A pedestal's front wall is a flat steel frame, 350 mm wide and 506 mm long, leaning back 15°. Its openings give access to wiring and foot bolts, and they need a lid that keeps out oil mist and scale and that a fitter can take off with one hand tool. From the middle of the frame's lower edge, the openings lie within 170 mm to either side and between 55 and 456 mm up the slope. The wiring's windows reach 118 mm to either side; the slots for the foot bolts start at 150 mm and open outside the pedestal's side walls. The frame has four M6 threads for the lid, 152 mm to either side, at 34 and 480 mm up the slope. A weld runs along the frame's top edge, so stay below 500 mm. The lid carries no load beyond a knock or a knee. It is the face that people see and touch, and it will be removed and leaned against things. Yearly need: 200.

With no load to carry, a flat sheet will do. I use 2 mm stainless 304, laser-cut and brushed: a lid that is taken off and set down gets scratched, and here there is no paint to lose. It weighs about 2.7 kg, light enough to hold in one hand while the screws go in.

The sheet is 346 x 493 mm. It starts 3 mm above the frame's lower edge and ends at 496 mm, clear of the weld. That covers the openings by 3 mm at the sides and by at least 40 mm above and below. Lying bare on the frame, the sheet would keep out scale, but not oil mist. So a closed ring of soft nitrile foam strip, 10 mm wide and 3 mm thick, is glued to its back 3 mm outside the wiring's windows; there it passes inside the screws. The slots for the foot bolts stay outside the ring, since they open outside the side walls anyway. Behind each screw hole a steel spacer ring, 12 mm across and 2 mm thick, is cut from the sheet's waste and glued on. It stops the squeeze at a third; without it, the screws would crush the foam beside them and bend the sheet. Four screws at the corners couldn't keep the foam shut: squeezed by a third, it pushes with some 0.035 N/mm², which is 0.7 N per mm of length from both long sides together, and that would bow the sheet by over 7 mm between screws 446 mm apart. So there are four more screws, one halfway along each side: 152 mm to either side at 257 mm up the slope, and on the middle line at 34 and 480 mm. Over 223 mm the bow is about 0.5 mm, half of the foam's 1 mm squeeze, and the foam stays squeezed. I ask the frame's designer for four more M6 threads at these places. The corners have a 10 mm radius for the hands. The laser leaves the edges sharp, so they are deburred all round, on both faces, with a 0.3 mm bevel.

Of the eight 6.6 mm holes for M6 screws, four sit near the corners, 304 mm apart across and 446 mm along, and four halfway between those. They clear all the openings, and one hex key undoes the screws. These are M6x12 with 1.6 mm washers: past sheet and spacer, 6.4 mm are left for the thread in the 6 mm frame.

The model, in CadQuery, shows the sheet alone, without the foam strip and the spacer rings that are glued to it:

```python
"""Pedestal cover."""

import cadquery as cq


def grid(xs, ys):
    return [(x, y) for x in xs for y in ys]


def both(half, middle=0):
    return (middle - half, middle + half)


CLEAR = {3: 3.4, 4: 4.5, 5: 5.5, 6: 6.6, 8: 9, 10: 11, 12: 13.5}  # ISO 273, medium
COVER_T = 2
COVER_HALF, COVER_SPAN, COVER_SCREWS = 173, (3, 496), grid(both(152), (34, 257, 480)) + grid([0], (34, 480))
EDGE_BREAK = 0.3  # deburred for the hands


def make_pedestal_cover():
    """Its back, at z = 0, gets a glued foam ring, and a 2 mm spacer ring behind each hole."""
    return (
        cq.Workplane("XY", origin=(0, sum(COVER_SPAN) / 2, 0))
        .rect(2 * COVER_HALF, COVER_SPAN[1] - COVER_SPAN[0])
        .extrude(COVER_T)
        .edges("|Z")
        .fillet(10)
        .faces("|Z")
        .edges()
        .chamfer(EDGE_BREAK)
        .faces(">Z")
        .workplane(origin=(0, 0, 0))
        .pushPoints(COVER_SCREWS)
        .hole(CLEAR[6])
    )


result = make_pedestal_cover()
```
